The wheel axle of a small robot mop needs a bearing beside each wheel. It should drop into place with the axle and be replaceable.
- Axle: 3 mm stainless steel, 120 rpm, both directions.
- Seat: a plastic wall 1.7 mm thick with a slot 5.45 mm wide, open at the bottom; the slot's roof is 2.7 mm above the bearing's centre. The wall's outer face is the datum.
- A rib holds the bearing up from below, 2.7 mm under its centre, from 1.1 to 3.9 mm inboard.
- The turning wheel hub faces the bearing 1.4 mm outboard, with a nose 5.4 mm across.
- Load: 3 N running, 50 N when someone leans on the robot.
- Hair, damp and dust; greased once. 200,000 a year.

A round bush could turn in an open slot, so the body is a 5.4 mm square with rounded corners. It slides in from below with the axle already through it.

I mould it in acetal, which runs on steel with little grease and hardly swells in damp. The body is 3 mm long and a 1 mm flange adds to the bore; less the 0.3 mm lead-in, 3.7 mm of length carries the axle. Running pressure is 3 / (3 × 3.7) = 0.27 MPa, and a leaning hand makes it 4.5 MPa at standstill.

The flange, 8 mm across, stays 0.1 mm outside the wall and keeps the bush from moving inward. It is also the face on which the wheel's nose runs, with 0.3 mm left between them. The bore is 3.2 mm, free enough for an axle held in two separate seats.

The part in OpenSCAD (millimetres):

```openscad
// Axle bush. Square, so that it can't turn in its fork; its origin lies on the
// flange's inner face, 0.1 mm outboard of the wall, and the wheel's hub runs on
// the outer.

$fn = 96;

LEAD_IN = 0.3;
AXLE_D = 3;
SEAT_PLAY = 0.1;
AXLE_BUSH = 5.4;
AXLE_BUSH_LONG = 3;
AXLE_BUSH_FLANGE = [8, 1];
eps = 0.01;

module rounded(width, radius) {
    offset(r = radius)
        square(width - 2 * radius, center = true);
}

// Straight pin hole with a lead-in at the mouth, going up from z = mouth.
module bore(mouth, floor, d, lead = LEAD_IN) {
    translate([0, 0, mouth - eps]) {
        cylinder(d = d, h = floor - mouth + 2 * eps);
        cylinder(d1 = d + 2 * (lead + eps), d2 = d, h = lead + eps);
    }
}

flange = AXLE_BUSH_FLANGE[0];
thick = AXLE_BUSH_FLANGE[1];

difference() {
    union() {
        translate([0, 0, -AXLE_BUSH_LONG])
            linear_extrude(AXLE_BUSH_LONG + eps)
                rounded(AXLE_BUSH, 1);
        cylinder(d = flange, h = thick);
    }
    bore(-AXLE_BUSH_LONG, thick, AXLE_D + 2 * SEAT_PLAY);
}
```
